A quadcopter's battery is a bare, soft pouch of 4.8 g that lies on top of its circuit board. This part holds it there. Positions in mm from the board's centre.

- The pouch's flat underside covers x -5.8 to 5.8 and y -12.2 to 5.7.
- Three chips, 0.9 high, lie under or beside it: a gyroscope, 4 square, at (0, -1.5); a compass, 3 square, at (4.6, -8); a charger, 3 square, at (-8.7, -2.6). Neither this part nor the pouch may touch them.
- Clipped solder joints stand 0.6 high around (-5.6, 3.4) and (-5.6, 6.5). They may be covered.
- In a fall from 1 m the battery pushes or pulls with about 16 N.
- An owner must be able to lift the battery for repairs and fit a new part.
- Yearly need: 6,000.

Double-sided foam tape does the whole job: it sticks to board and pouch, cushions a fall, and gives way over the 0.6 mm solder joints. It is cut on a steel-rule die, so any flat outline costs the same. To lift the battery, the owner saws through the foam with a thread, as a blade or a lever could pierce the pouch and set it on fire.

At 1.5 mm thick it holds the pouch 0.6 mm above the chips. A plain rectangle would press on the gyroscope, so the outline is a C: a broad foot at one end of the pouch, a stem between gyroscope and charger, and an arm across the other end. It passes the gyroscope at 0.7 mm, the charger at 1.3 mm and the compass at 1.9 mm.

Of its 135 mm², about 95 lie under the pouch's flat. The fall's 16 N then makes 0.17 MPa on average. But this area is centred 2.4 mm to one side of the battery's middle, so the stress rises to about 0.6 MPa at the arm's free end, and a push tips the pouch toward the compass. The tape still has to prove in a drop test that it holds, and that the pouch sinks less than 0.6 mm over the chips. If it fails, more tape must go under the pouch's other side, where the board is bare. Corners are rounded to 0.8 mm, as a sharp corner is where tape starts to peel.

The model, in CadQuery:

```python
"""Adhesive pad."""

import cadquery as cq

PAD_T, PAD_R = 1.5, 0.8
PAD_OUTLINE = ((-11.2, -11), (-6, -11.8), (1.2, -11.8), (1.2, -5.8), (-2.7, -5.8), (-2.7, 3.6), (5.2, 3.6), (5.2, 6.6),
               (-1.8, 6.6), (-3, 7.4), (-7.3, 7.4), (-7.3, 1), (-5.9, -0.4), (-5.9, -7.7), (-9.7, -7.7))

result = (
    cq.Workplane("XY")
    .polyline(PAD_OUTLINE)
    .close()
    .extrude(PAD_T)
    .edges("|Z")
    .fillet(PAD_R)
)
```
